- Strengthens the joint between an upright mast socket and the horizontal frame tube beside it. There is one on each side of the vehicle, so two a year.
- Datum: socket's axis and lower end, mm.
- Socket: 32 outside diameter, 46 high.
- Frame tube: 25 outside diameter, running fore and aft, axis 37.5 above the datum. Its outer side lies 14 inboard of the socket's axis.
- The part goes behind the socket, against the tube's outer side.
- Load: 100 N fore or aft on each post, 934 above the tube's axis.
- A lead passes here and needs a tying point.
- Outdoors, dry.

The post is a long lever: 100 N × 934 mm brings 93 N m to a short joint. The round socket is notched only 2 mm deep for the tube, so they meet over 15.5 mm, and that makes a couple of 6 kN. A plate reaching 70 mm back along the tube stretches the joint to about 90 mm, and the couple falls to about 1 kN.

It is a flat piece of 4 mm S235, laser-cut, which welds to both neighbours. The front edge is 44 mm high, nearly the socket's full height, so the seam there is long. The rear end is only 14 mm high and lies along the tube. A slanting lower edge joins the two, since metal below that line would carry little.

A 6 mm hole near the lower front corner takes a cable tie. The outline is flat, so the same piece fits left and right.

The model, in CadQuery:

```python
"""Mast gusset. It draws the socket's joint out along the frame tube. Even if the front seam, with a 3 mm throat, bore the post's whole 93 N m, it would see less than 100 MPa.
The origin is the front lower corner, level with the socket's lower end and 12.5 behind its axis; x forward, y up."""

import cadquery as cq

PLATE = 4
MAST_SOCKET_H = 46
MAST_GUSSET_L = 70

top = MAST_SOCKET_H - 2
result = (
    cq.Workplane("XY")
    .polyline([(0, 0), (0, top), (-MAST_GUSSET_L, top), (-MAST_GUSSET_L, top - 14), (-16, 0)])
    .close()
    .moveTo(-8, 12)
    .circle(6 / 2)  # for a cable tie
    .extrude(PLATE / 2, both=True)
    .edges("|Z and <X")
    .fillet(3)
    .edges("|Z")
    .edges(cq.selectors.NearestToPointSelector((-16, 0, 0)))
    .fillet(5)
)
```
